- Closes the hand hole in the side of a robot's forearm and brings the cables out through it.
- Datum: the centre of the hole, which is 168.5 × 64.5 mm with round ends at the face of a flat machined pad, and widens inward by 2° a side. Four M6 threads lie at ±96 along and ±36 across. The pad is free for 110 mm each way along and 50 across.
- One cable bundle, Ø22, comes out here. Its plugs are already fitted, and must stay connected when this part comes off. A split rubber grommet for a 62 mm hole holds it. Its body is 64.4 outside before it is pressed in, and its rim, 68 outside and 3 thick, lies on the front.
- Two panel sockets, M20 and M16, also sit here, with nuts behind. Their spanner sizes are 27 and 23, or 30 and 24 for the nuts.
- Load: hand force when plugging, and cable tug.
- Coolant splash outside. 300 plates a year.

The plate is flat, so it is one laser cut in 3.04 mm S235, then painted. At 212 × 94 with 10 mm corners it covers the hand hole and stays on the pad.

The plate has to go on and off round a bundle whose plugs stay connected. A slot 23 wide therefore runs from the grommet's 62 mm hole to the plate's long edge, and the 22 mm bundle slips in sideways. Beyond the hand hole the pad closes the slot from behind, and the split grommet's rim covers the rest from the front. This alone doesn't keep coolant out: in the slot the rim stands 3 mm off the pad, and under it, at the slot's sides, gaps of about 2 mm stay open between the round grommet and the edge of the hand hole. The plate is therefore fitted with coolant-proof sealant that stays elastic: a bead under the plate round the hand hole, and, once the grommet is in, the slot filled to its full 3 mm from the grommet to the plate's edge, also under the rim. Before the plate comes off, the sealant is cut out of the slot, so that the bundle can slip out with its plugs connected; refitting takes fresh sealant.

The grommet sits 44 mm to one side of centre. The sockets take the other side, at 20 and 60 mm, in holes of 20.5 and 16.5. Their 40 mm spacing leaves room for both nuts, and everything behind the plate stays inside the hand hole. Four 6.6 mm holes take the M6 screws.

The part in CadQuery (millimetres):

```python
"""Cable plate. The bundle slips in sideways through the slot, which the forearm's pad closes from behind.

Fitted with coolant-proof sealant: a bead round the hand hole, and the slot filled from the grommet to the plate's edge.
"""

import cadquery as cq

CLEAR = {3: 3.2, 4: 4.5, 5: 5.5, 6: 6.6, 8: 9, 10: 11, 12: 13.5, 16: 17.5, 20: 22, 24: 25}
TUBE_ID = 62
THIN = 3.04
BUNDLE_D = (26, 22, 16, 12)

CABLE_PLATE_BOLT = (96, 36)
SIDE_GROMMET, WRIST_SOCKETS = (-44, 0), {20: (20, 0), 16: (60, 0)}  # by their threads


result = (
    cq.Workplane("XY")
    .box(212, 94, THIN, centered=(True, True, False))
    .edges("|Z")
    .fillet(10)
    .faces(">Z")
    .workplane(origin=(0, 0, THIN))
    .rarray(2 * CABLE_PLATE_BOLT[0], 2 * CABLE_PLATE_BOLT[1], 2, 2)
    .hole(CLEAR[6])
    .pushPoints([SIDE_GROMMET])
    .hole(TUBE_ID)
    .pushPoints([(SIDE_GROMMET[0], SIDE_GROMMET[1] + 36)])
    .rect(BUNDLE_D[1] + 1, 40)
    .cutThruAll()
)

for thread, at in WRIST_SOCKETS.items():
    result = result.faces(">Z").workplane(origin=(0, 0, THIN)).pushPoints([at]).hole(thread + 0.5)
```
